The upright post of a curl bench stands on a crossbeam, and this part joins the two so that the post can be removed. The post is a 60 × 40 mm rectangular tube, its 60 mm side across the beam; the beam is 76.2 mm square tube with 6 mm corners, and the post is centred on it. An arm load of 1,780 N acts on the pad above, at worst 193 mm from the post's axis across the beam and 254 mm along it at once. Water inside the post must drain downward, through a 10 mm hole that passes through both walls of the beam on the post's axis. The part is in view and gets sweat and cleaner on it. One is used per bench, 500 a year.

Across the beam only 8 mm remains on either side of the post, too little for bolts. They go before and behind it along the beam: four M10 holes, 40 mm apart across and 84 mm along, in a plate of 76 × 116 mm. Their centres stand 22 mm from the post, which leaves room for the weld and a spanner.

That overhang sets thickness and steel. Across the beam the load makes 344 N·m over a 52 mm lever, and along it 452 N·m over 100 mm. Each is shared by two bolts, so the worst one pulls with about 5.6 kN. Over half the plate's width, 5,600 × 22 / 405 mm³ gives about 300 MPa. Mild steel would yield, so the plate is 8 mm S355.

A fifth hole in the middle drains the post. The plate is laser cut, tumbled, welded to the post and nickel plated with it.

The part in FreeCAD (millimetres):

```python
"""Base plate."""

import FreeCAD as App
import Part
from FreeCAD import Vector

BASE_BOLTS = (40, 84)
M10_CLEAR = 11
BASE_W, BASE_L, BASE_T = 76, 116, 8

plate = Part.makeBox(BASE_W, BASE_L, BASE_T, Vector(-BASE_W / 2, -BASE_L / 2, 0))
corners = [e for e in plate.Edges if e.BoundBox.ZLength > BASE_T / 2]
plate = plate.makeFillet(10, corners)

centres = [
    Vector(x * BASE_BOLTS[0] / 2, y * BASE_BOLTS[1] / 2, 0)
    for x in (-1, 1)
    for y in (-1, 1)
]
centres.append(Vector(0, 0, 0))  # the middle hole drains the post

holes = [Part.makeCylinder(M10_CLEAR / 2, BASE_T, c) for c in centres]
result = plate.cut(holes)

Part.show(result)
```
